Both ends of a 20 mm wide toothed belt meet on a carriage plate, with their teeth in grooves 5 mm apart and the belt's back standing 1.5 mm above the plate. They have to be held down so that neither end can climb out under a pull of up to 1,500 N. The plate has six M4 threads, at the joint and 35 mm to each side of it, each 16 mm from the belt's centre line; 20 such joints are made a year.

The teeth carry the pull, and the clamp only has to keep them in their grooves. At 90 mm long it covers nine teeth of each end, so each tooth takes 1,500 / 9 = 167 N.

The pocket underneath is 20.6 mm wide, to guide the belt's edges, and 1.3 mm deep. That is less than the belt's 1.5 mm, so the feet stay 0.2 mm clear of the plate and the screws press on the belt rather than on metal.

Six 4.5 mm holes match the threads. The clamp is 44 mm wide, which leaves 6 mm outside each row of screws. Its body is 7.8 mm thick, with 6.5 mm over the pocket to spread the screws' force between the rows.

It is milled from 6061-T6 bar on both sides and anodised black.

The part in CadQuery (millimetres):

```python
"""Belt clamp. Holds the teeth of both belt ends down in the carriage's grooves; its feet stay 0.2 clear, so that the screws bear on the belt.
The plate's top is z = 146; the belt runs along X, and its ends meet at x = 52.5, y = 330."""

import cadquery as cq

CLEARANCE = {3: 3.4, 4: 4.5, 5: 5.5, 6: 6.6, 8: 9}
BED_Y = 330
BELT_Z, BELT_WIDTH, BELT_THICK = 146, 20, 1.5  # the plate's top; an AT5 belt's width, and its thickness without the teeth
CLAMP_X = 52.5
CLAMP_BOLTS = [(CLAMP_X + x, BED_Y + side * 16) for x in (-35, 0, 35) for side in (-1, 1)]

(left, near), (right, far) = CLAMP_BOLTS[0], CLAMP_BOLTS[-1]
length = right - left + 20
width = far - near + 12

belt_groove = cq.Workplane("XY", origin=(CLAMP_X, BED_Y, BELT_Z)).box(
    length, BELT_WIDTH + 0.6, BELT_THICK, centered=(True, True, False)
)

clamp = (
    cq.Workplane("XY", origin=(CLAMP_X, BED_Y, BELT_Z + 0.2))
    .box(length, width, 8 - 0.2, centered=(True, True, False))
    .cut(belt_groove)
    .faces(">Z")
    .workplane(origin=(0, 0, 0))
    .pushPoints(CLAMP_BOLTS)
    .hole(CLEARANCE[4])
)

result = clamp
```
